This cover closes the top of an aluminium valve knob and sets the knob's height on its drive. From the knob's top face, a 37.5 mm counterbore goes down 3.5 mm, with an 18 mm bore below it; the end of a brass drive journal stands level with the counterbore's floor, and the knob must rest on it through the cover. The cover turns with the knob, may stand up to 1 mm proud, and must not come loose in bake-outs at 80 °C or leave an edge that hurts a palm. Nothing should show on its face. The need is 1,200 a year.

Nothing may show on the face, so the cover is held by a press fit alone. It is turned from 6061-T6 like the knob, so both grow alike at 80 °C and the fit stays. Anodising finishes it.

At 37.58 mm across it is 0.08 mm larger than the counterbore. If the cover took all of that, the stress would be 0.08 / 37.5 × 70,000 / (1 − 0.33) = 220 MPa, which this alloy bears without yielding.

The disc is 4 mm thick, so it seats on the counterbore's floor, touches the journal's end and stands 0.5 mm proud. A 0.5 mm chamfer on both edges leads it into the bore and takes the sharp edge off the top. Because both edges are alike, it can go in either way up.

CAD program (CadQuery, mm):

```python
"""Cap."""

import cadquery as cq

BREAK = 0.5
CAP_D = 37.5
CAP_T, CAP_TIGHT = 4, 0.08

result = (
    cq.Workplane("XY")
    .circle((CAP_D + CAP_TIGHT) / 2)
    .extrude(CAP_T)
    .edges("%CIRCLE")
    .chamfer(BREAK)
)
```
